- Lets a user open and close the purge valve of a laboratory pump with the fingers.
- Datum: front face of the valve body, on the stem's axis. With the valve shut, the steel stem is a plain 6 mm round from 2 to 17 mm in front of that face, its last 0.5 mm chamfered.
- Opening takes one turn and moves the stem 1 mm forward.
- Torque: about 300 N mm to free the valve's cone, then about 20 N mm. The knob must not slip on the stem.
- Room: 18 mm around the axis; a front cover closes the space 31 mm ahead of the face.
- Drips of water, methanol and acetonitrile can reach it.
- 1,500 a year.

At 27 mm across, freeing the cone takes 300 / 27 = 11 N from each of two opposed fingers. Thirty shallow flutes give them hold. Acetal withstands the solvents and is tough enough for a press fit, so no screw is needed.

A solid knob 16 mm high would sink as it cools. I core it from behind, leaving a rim of 2 to 3 mm, a front of about 2 mm and a central hub that starts at 10.5 mm across. The outside leans 0.6 degrees and the core 1 degree, for release from the mould.

The hub's bore is 5.92 mm for the 6 mm stem and 13 mm deep. A core pin moulds it undersize, 5.5 mm at the hub's mouth and, leaning 1 degree, 5.1 mm at the floor; a solid hub 10.5 mm thick would sink too. It is drilled to size after moulding: a bore left as moulded would need draft and would grip the stem at one end only. The hub stands back 1.5 mm from the open edge, so about 11 mm of full-diameter stem is gripped.

The part in build123d (millimetres):

```python
"""Purge knob.

Origin: on the axis, in the open rear edge, 4 mm in front of the valve body's face with the valve shut; +z points to the user.
"""

from math import cos, radians, sin
from build123d import *

DRAFT = 1
DEEP_DRAFT = 0.6
ADD, CUT = Mode.ADD, Mode.SUBTRACT


def at_z(z):
    return Plane.XY.offset(z)


def polar(r, angle):
    return r * cos(radians(angle)), r * sin(radians(angle))


def drawn(sketch, plane, depth, taper=0, mode=ADD, cove=0):
    """Extrudes a sketch; its walls lean inward by taper, and cove rounds all corners beyond the sketch."""
    way = plane.z_dir * sum(plane.z_dir) * (1 if depth > 0 else -1)
    solids = extrude(sketch.sketch, abs(depth), dir=way, clean=False, mode=Mode.PRIVATE).solids()
    if taper:
        solids = [solid.draft(solid.faces().sort_by(Axis(plane.origin, way))[1:-1], Plane(origin=plane.origin, z_dir=way), taper) for solid in solids]
    if cove:
        solids = [solid.fillet(cove, solid.edges() - solid.edges().group_by(Axis(plane.origin, way))[0]) for solid in solids]
    return add(solids, mode=mode)


def boss(plane, d, depth, at=((0, 0),), taper=0, mode=ADD):
    with BuildSketch(plane) as sketch:
        with Locations(*at):
            Circle(d / 2)
    drawn(sketch, plane, depth, taper, mode)


def holes(*sizes, **more):
    boss(*sizes, mode=CUT, **more)


KNOB_BORE = 5.92, 13
bore = KNOB_BORE[0]
taper = 0

with BuildPart() as knob:
    with BuildSketch() as flutes:
        Polygon(*[polar(r, 12 * k + a) for k in range(30) for r, a in ((13.5, -3), (13.5, 3), (12.9, 6))], align=None)
    drawn(flutes, at_z(0), 16, DEEP_DRAFT)
    holes(at_z(0), 21.5, 13.5, taper=DRAFT)
    boss(at_z(13.5), 10.5, -12, taper=DRAFT)
    holes(at_z(0), bore, KNOB_BORE[1], taper=taper)
    holes(at_z(16), 20, -0.4)

result = knob.part
```
